Under the elbow of a robot arm is a pocket through which the elbow's screws and cables are reached. It needs a removable closure.
- Datum: shoulder axis x 0, elbow axis x 525, arm's flat underside.
- The pocket opens from x 446 to 587, and ends 18 mm inside the arm's outer edge.
- The arm ends in a curve of R80 about the elbow; at x 434 it is 76.6 mm from centreline to edge.
- M4 threads at (598, 0), (525, ±73.1) and (434, ±69.6).
- It carries no load except a resting cable bundle and a knock from below.
- IP20, dry indoor air, 400 a year.

The closure carries almost nothing, so a flat blank of 1.5 mm DC01, cut by laser, does the job without any tool.

It covers the arm's end from x 424 onward. That laps the pocket's straight edge by 22 mm, enough to hold the two rear screws on solid metal 10 mm from the sheet's edge. Round the end it stays 1 mm inside the arm's outline, so no edge sticks out to catch a sleeve or cable. The two rear corners are rounded at R5.

Five 4.5 mm holes match the M4 threads. With the screws out, the whole pocket is open to a hex key.

The model, in CadQuery:

```python
"""Underside cover. Its outer face is z = 0; the face at z = 1.5 lies on the arm's underside. x runs from the shoulder axis."""

import math
import cadquery as cq

ARM1 = 525
CLEAR = {3: 3.4, 4: 4.5, 5: 5.5, 6: 6.6, 8: 9}
SHEET = 1.5
ARM_R = 80
ARM_WAIST = 74
UNDER_X, UNDER_INSET, UNDER_START = (434, ARM1), 7, 424

WAIST_R = ((ARM1 / 2) ** 2 + ARM_WAIST ** 2 - ARM_R ** 2) / (2 * (ARM_R - ARM_WAIST))  # the sides' arcs touch both ends


def arm_half_width(x, less=0):
    return ARM_WAIST + WAIST_R - math.sqrt((WAIST_R + less) ** 2 - (x - ARM1 / 2) ** 2)


def arm_end(less, x0):
    """The arm's waisted outline from x0 to its far end, so much inside that of its underside."""
    r = ARM_R - less
    touch = cq.Vector(ARM1 / 2, ARM_WAIST + WAIST_R).normalized() * r
    x, y = ARM1 - touch.x, touch.y
    xm = (x0 + x) / 2
    y0, ym = arm_half_width(x0, less), arm_half_width(xm, less)
    return (
        cq.Workplane("XY")
        .moveTo(x0, -y0)
        .threePointArc((xm, -ym), (x, -y))
        .threePointArc((ARM1 + r, 0), (x, y))
        .threePointArc((xm, ym), (x0, y0))
        .close()
    )


UNDER_SCREWS = [(ARM1 + ARM_R - UNDER_INSET, 0)] + [(x, s * (arm_half_width(x) - UNDER_INSET)) for x in UNDER_X for s in (-1, 1)]

cover = (
    arm_end(1, UNDER_START)
    .extrude(SHEET)
    .edges("|Z and <X")
    .fillet(5)
    .faces(">Z")
    .workplane(origin=(0, 0, SHEET))
    .pushPoints(UNDER_SCREWS)
    .hole(CLEAR[4])
)

result = cover
```
